The motor of a glass bioreactor lifts off before the vessel is steamed. This sleeve stays on the motor and joins it to the bearing column.

Heights are from the sleeve's lower end.
- Column: 44 mm shoulder at 0, with a 38 mm spigot rising 40 mm from it. At 25 mm it has two pockets, to the left and the front, with floors at radius 16 mm for M4 × 12 thumb screws.
- Motor: 1.35 kg, 60 mm square flange at 92 mm, 38.06 mm pilot, four M4 screws on a 47.14 mm square.
- Coupling: 20 mm across, turning between 42 and 80 mm. From the front the user must see its drive pin at 50 mm and reach its set screw at 69 mm, but a 12 mm test finger must stay out.
- Torque 0.9 N m, or 0.9 / (2 × 0.017) = 26 N per thumb screw.
- Lifted by hand; keep weight off the top.
- 150 a year.

Motor and column have nearly the same spigot, so one 38.1 mm bore runs right through and lines up both. It can be bored in a single pass, with no step to put the shafts out of line.

The sleeve never sees steam and is lifted by hand, so it is aluminium. Its 97 cm³ weigh 0.26 kg; in steel they would weigh 0.77 kg, at the top of a tall vessel.

It is turned, then the 7 mm flange is milled to the motor's 60 mm square and tapped M4 at the corners. The body is 52 mm across. That gives a 7 mm wall, so the thumb screws have ten turns of thread to carry their 26 N.

The window in front is 24 mm high, from 48 to 72 mm, and so shows the drive pin and lets a key reach the set screw. It is 11 mm wide, which stops a 12 mm finger. Its corners have a 4 mm radius for the milling cutter.

CAD program (FreeCAD, mm):

```python
"""Motor sleeve."""

import math
import FreeCAD as App
import Part
from FreeCAD import Vector

COLUMN_H = 76
SPIGOT_D = 38.1
LOCK_Z = 101
SLEEVE_D, SLEEVE_L, SLEEVE_FLANGE_T, WINDOW, WINDOW_Z = 52, 92, 7, (11, 24, 4), 60
MOTOR_SQUARE = 60
MOTOR_BOLT_R = 47.14 / math.sqrt(2)

MOTOR_BOLTS = [
    Vector(MOTOR_BOLT_R * math.cos(math.radians(a)), MOTOR_BOLT_R * math.sin(math.radians(a)), 0)
    for a in (45, 135, 225, 315)
]

# Tube, chamfered around its lower end
flange_z = SLEEVE_L - SLEEVE_FLANGE_T
tube = Part.makeCylinder(SLEEVE_D / 2, flange_z)
lower_rim = [e for e in tube.Edges if e.BoundBox.ZMax < 0.01]
tube = tube.makeChamfer(3.5, lower_rim)

# Square motor flange with rounded corners
flange = Part.makeBox(
    MOTOR_SQUARE, MOTOR_SQUARE, SLEEVE_FLANGE_T,
    Vector(-MOTOR_SQUARE / 2, -MOTOR_SQUARE / 2, flange_z),
)
flange = flange.common(Part.makeCylinder(82 / 2, SLEEVE_FLANGE_T, Vector(0, 0, flange_z)))

sleeve = tube.fuse(flange).removeSplitter()

# Bore and motor bolt holes
cuts = [Part.makeCylinder(SPIGOT_D / 2, SLEEVE_L)]
for p in MOTOR_BOLTS:
    cuts.append(Part.makeCylinder(4 / 2, SLEEVE_FLANGE_T, p + Vector(0, 0, flange_z)))

# Lock screw holes, each through one wall
for way in (Vector(0, -1, 0), Vector(-1, 0, 0)):
    cuts.append(Part.makeCylinder(4 / 2, SLEEVE_D, Vector(0, 0, LOCK_Z - COLUMN_H), way))

# Window with rounded corners
width, height, radius = WINDOW
window = Part.makeBox(width, SLEEVE_D, height, Vector(-width / 2, -SLEEVE_D, WINDOW_Z - height / 2))
corners = [e for e in window.Edges if abs(e.BoundBox.YLength - SLEEVE_D) < 0.01]
cuts.append(window.makeFillet(radius, corners))

for c in cuts:
    sleeve = sleeve.cut(c)

result = sleeve.removeSplitter()
Part.show(result)
```
